- Holds the hand-turned mains isolator of a nitrogen purge cabinet, at the right rear.
- Datum: the inside corner of the welded steel frame, where the rear post's front face meets the deck rail's underside. Both are 38.1 mm square tubes, with a weld bead in the corner.
- Isolator axis: 32.7 mm forward, 34.6 mm down. Neck 22 mm, body 48 mm square behind, four M4 screws on a 36 mm square, heads 2.2 mm high.
- A removable side panel lies on the tubes' outer faces. The knob passes through its 50 mm round window. The isolator stays wired when the panel is off.
- Two M5 earth studs stand on the inner face, 53.7 and 77.7 mm forward, 84.6 mm down. They need a metal path to the frame.
- Clean room, 18 to 28 °C. 30 a year.

The isolator must stay put when the side panel comes off, so its plate belongs to the frame. It is 3.04 mm mild steel, laser cut, welded to post and rail along two edges, and powder coated with them. The earth studs are welded to the plate before coating, and their threads and seats are masked, so that the ring terminals meet bare metal. The plate's own welds then complete their path to the frame.

The plate is 90 mm wide and 110 mm high, which takes it past the isolator's body to the studs. The farther stud keeps 12 mm to the front edge.

The isolator's screws sit 25.5 mm from its axis, so the panel's 50 mm window does not clear their heads. The plate is therefore welded in with its outer face 3 mm inside that of the tubes. The 2.2 mm heads then lie under the panel with 0.8 mm to spare.

The neck gets a 22.3 mm hole and the screws 4.5 mm holes. The corner between post and rail is clipped by 6 mm to miss the frame's weld bead.

The model, in FreeCAD:

```python
"""Isolator plate."""

import FreeCAD as App
import Part
from FreeCAD import Vector

BOTH = (-1, 1)


def square(half, z=0):
    return [Vector(i * half, k * half, z) for i in BOTH for k in BOTH]


SHEET = 1.21
ALU = 2.28
BRACKET = 3.04
TUBE = 38.1
CLEAR = {2.5: 2.9, 3: 3.4, 4: 4.5, 5: 5.5, 6: 6.6, 8: 9}
PANEL_HOLE = {12: 12.2, 16: 16.3, 19: 19.2, 22: 22.3, 28: 28.3}  # for a unit's threaded neck; 22.3 is that of IEC 60947-5-1
DEPTH = 630
DECK_Z = 880
FRAME_Y, FRAME_TOP = DEPTH / 2 - SHEET, DECK_Z - ALU
INNER_Y = FRAME_Y - TUBE
ISOLATOR_PLATE = (90, 110)
# The plate's x runs along the frame's depth, its y runs up
ISOLATOR_PLATE_AT = Vector(INNER_Y, FRAME_TOP - TUBE, 0)
ISOLATOR_AT = Vector(243, 805, 0) - ISOLATOR_PLATE_AT  # IEC 60204-1: 0.6 to 1.9 m over the floor
ISOLATOR_SCREWS = [ISOLATOR_AT + p for p in square(18)]


def prism(corners, z0, z1):
    points = [Vector(x, y, z0) for x, y in corners]
    wire = Part.makePolygon(points + points[:1])
    return Part.Face(wire).extrude(Vector(0, 0, z1 - z0))


def drill(places, d, depth):
    """Cutters for holes through the plate at these places."""
    return [Part.makeCylinder(d / 2, depth, p) for p in places]


wide, high = ISOLATOR_PLATE
plate = prism([(0, -6), (-6, 0), (-wide, 0), (-wide, -high), (0, -high)], 0, BRACKET)  # one corner is clipped for the frame's seam
corner = Vector(-wide, -high, BRACKET / 2)
plate = plate.makeFillet(8, [e for e in plate.Edges if e.CenterOfMass.distanceToPoint(corner) < 0.01])

holes = drill([ISOLATOR_AT], PANEL_HOLE[22], BRACKET)
holes += drill(ISOLATOR_SCREWS, CLEAR[4], BRACKET)

result = plate.cut(holes)
Part.show(result)
```
